At the top of each suspension rod in a wheeled robot, something has to hold the coil spring down, keep it centred and end the wheel's upward travel.

Heights are from the rod's upper shoulder, up positive.

- Below the shoulder the rod is 11.9 mm across. Above it stands an M8 stud 15 mm long, for a locknut.
- The spring is 20 mm outside, of 1.8 mm wire. Its upper end must sit at height 0. It pushes up with 48 N at rest and 68 N at full travel.
- A bronze bush slides on the rod below, inside the spring. Its flat top, from 12 to 14.2 mm across, lies at −12 mm at rest and must be stopped after rising 9 mm.
- Stop load: 135 N.
- 600 pieces a year, indoors.

One small turned piece does all three jobs. Aluminium 6061-T6 is enough: the stop ring touches the bush on about 32 mm², so 135 N is only 4 MPa.

A flange 22 mm across and 3 mm thick covers the 20 mm spring. Its 8.5 mm hole passes the M8 thread, and the locknut clamps it on the rod's shoulder. The spring's end and the shoulder therefore share the height 0.

A collar reaches 3 mm down from the flange. The bush starts 12 mm below the shoulder, so it meets the collar after exactly 9 mm. The collar is 15.2 mm outside, 0.6 mm clear of the spring all round, which centres it. Its 12.1 mm bore slips over the rod.

Bore, collar and spring face come from one chucking; the nut's seat is faced in a second.

The model, in FreeCAD:

```python
"""Spring sleeve."""

import FreeCAD as App
import Part
from FreeCAD import Vector

WHEEL_D = 140
AXLE_Z = WHEEL_D / 2
CARRIER_SIZE = (32, 104, 30)
BUMP = 9
SPRING_FITTED = 40
BUSH_TOP = 30
CARRIER_TOP = AXLE_Z + CARRIER_SIZE[2] / 2
SPRING_Z = CARRIER_TOP + 2
SLEEVE_END = CARRIER_TOP + BUSH_TOP + BUMP - SPRING_Z - SPRING_FITTED
SLEEVE_PROFILE = [(6.05, SLEEVE_END + 0.3), (6.35, SLEEVE_END), (7.6, SLEEVE_END), (7.6, 0), (11, 0), (11, 3), (4.25, 3), (4.25, 0), (6.05, 0)]


def turned(profile):
    """A half section (radius, z) revolved about z."""
    points = [Vector(r, 0, z) for r, z in profile]
    face = Part.Face(Part.makePolygon(points + points[:1]))
    return face.revolve(Vector(0, 0, 0), Vector(0, 0, 1), 360)


sleeve = turned(SLEEVE_PROFILE)

result = sleeve
Part.show(result)
```
